A cabinet's left door latches itself with two upright spring pins, one at its foot and one at its head, and each pin needs a strike that it rides over and drops into as the door swings shut. The pin is 8 mm across, its tip stands 9 mm off the mounting face and can be pushed back 8 mm; once both doors are latched, their seals press the two pins toward the front with about 50 N in all. The mounting face has two M4 studs, 30 mm apart and 40 mm behind the pin, and at the foot a ramp plate leaves the strike 62 mm of width and 27 mm in front of the pin's axis. The pins slide on it at every closing, in a dry room; 800 are needed a year.

The pin has to be lifted by the closing movement alone, so the strike begins with a sloping lip. Its front edge is 7.5 mm high, 1.5 mm below the pin's tip, and it climbs to 14 mm over a length of 13 mm, about 27 degrees. The pin is pushed back 5 of its 8 mm, then drops 5 mm into a slot.

The slot is 9 mm from front to back. The seals hold the 8 mm pin against its front edge, and the 1 mm behind lets it drop in freely. Across the door it is 14 mm long, so the pin may stand 2.5 mm off to either side.

Behind the slot the sheet folds down to a foot with two 4.5 mm holes, where the nuts are easy to reach. Even if one strike takes all 50 N, the sheet there sees 50 × 12 / (50 × 2² / 6) = 18 MPa, so 2 mm DC01 is ample. It is laser cut, folded, tumbled and zinc plated, because sliding pins would scrape paint off.

CAD program (FreeCAD, mm):

```python
"""Strike. As the left door shuts, a catch's pin rides up the lip and drops into the slot; the seals hold it against the slot's front edge."""

import FreeCAD as App
import Part
from FreeCAD import Vector

MID = 2
M4_HOLE = 4.5
SIDES = (-1, 1)
CATCH_D = 8
STRIKE_W = 50
STRIKE_H = 14
STRIKE_TOE = 7.5
STRIKE_SLOT = (14, 9)
STRIKE_Y = (-25, -12, 14, 26, 50)  # the lip's toe, both ends of the land and both ends of the foot, from the catch's pin
STRIKE_HOLES = [(s * 15, 40) for s in SIDES]


def folded(t, *points):
    """Section of a folded sheet, which lies left of the line through the points."""
    face = [Vector(0, y, z) for y, z in points]
    left = [Vector(1, 0, 0).cross(b - a).normalize() for a, b in zip(face, face[1:])]

    # Points along the line, each with the direction through the sheet; every bend takes three
    line = [(face[0], left[0])]
    for corner, a, b in zip(face[1:], left, left[1:]):
        turn = 1 if a.cross(b).x > 0 else -1
        radius = 2 * t if turn > 0 else t
        centre = corner + (a + b) * (turn * radius / (1 + a.dot(b)))
        line += [(centre - n * (turn * radius), n) for n in (a, (a + b).normalize(), b)]
    line.append((face[-1], left[-1]))

    edges = [Part.makeLine(p, p + n * t) for p, n in (line[0], line[-1])]
    for depth in (0, t):
        side = [p + n * depth for p, n in line]
        edges += [Part.makeLine(p, q) for p, q in zip(side[::3], side[1::3])]
        edges += [Part.Arc(*side[i:i + 3]).toShape() for i in range(1, len(side) - 1, 3)]
    return Part.Face(Part.Wire(Part.sortEdges(edges)[0]))


def slot(length, width, y, height):
    """Upright slot along X, centred at y."""
    r = width / 2
    x = (length - width) / 2
    outline = Part.Wire([
        Part.makeLine(Vector(-x, y - r, 0), Vector(x, y - r, 0)),
        Part.Arc(Vector(x, y - r, 0), Vector(x + r, y, 0), Vector(x, y + r, 0)).toShape(),
        Part.makeLine(Vector(x, y + r, 0), Vector(-x, y + r, 0)),
        Part.Arc(Vector(-x, y + r, 0), Vector(-x - r, y, 0), Vector(-x, y - r, 0)).toShape(),
    ])
    return Part.Face(outline).extrude(Vector(0, 0, height))


toe, crest, brow, heel, end = STRIKE_Y
section = folded(MID, (end, MID), (heel, MID), (brow, STRIKE_H), (crest, STRIKE_H), (toe, STRIKE_TOE))
strike = section.translated(Vector(-STRIKE_W / 2, 0, 0)).extrude(Vector(STRIKE_W, 0, 0))
ends = [e for e in strike.Edges if abs(e.Length - MID) < 0.01]
strike = strike.makeFillet(3, ends)
strike = strike.cut(slot(*STRIKE_SLOT, (STRIKE_SLOT[1] - CATCH_D) / 2, STRIKE_H))
for x, y in STRIKE_HOLES:
    strike = strike.cut(Part.makeCylinder(M4_HOLE / 2, MID, Vector(x, y, 0)))

result = strike
Part.show(result)
```
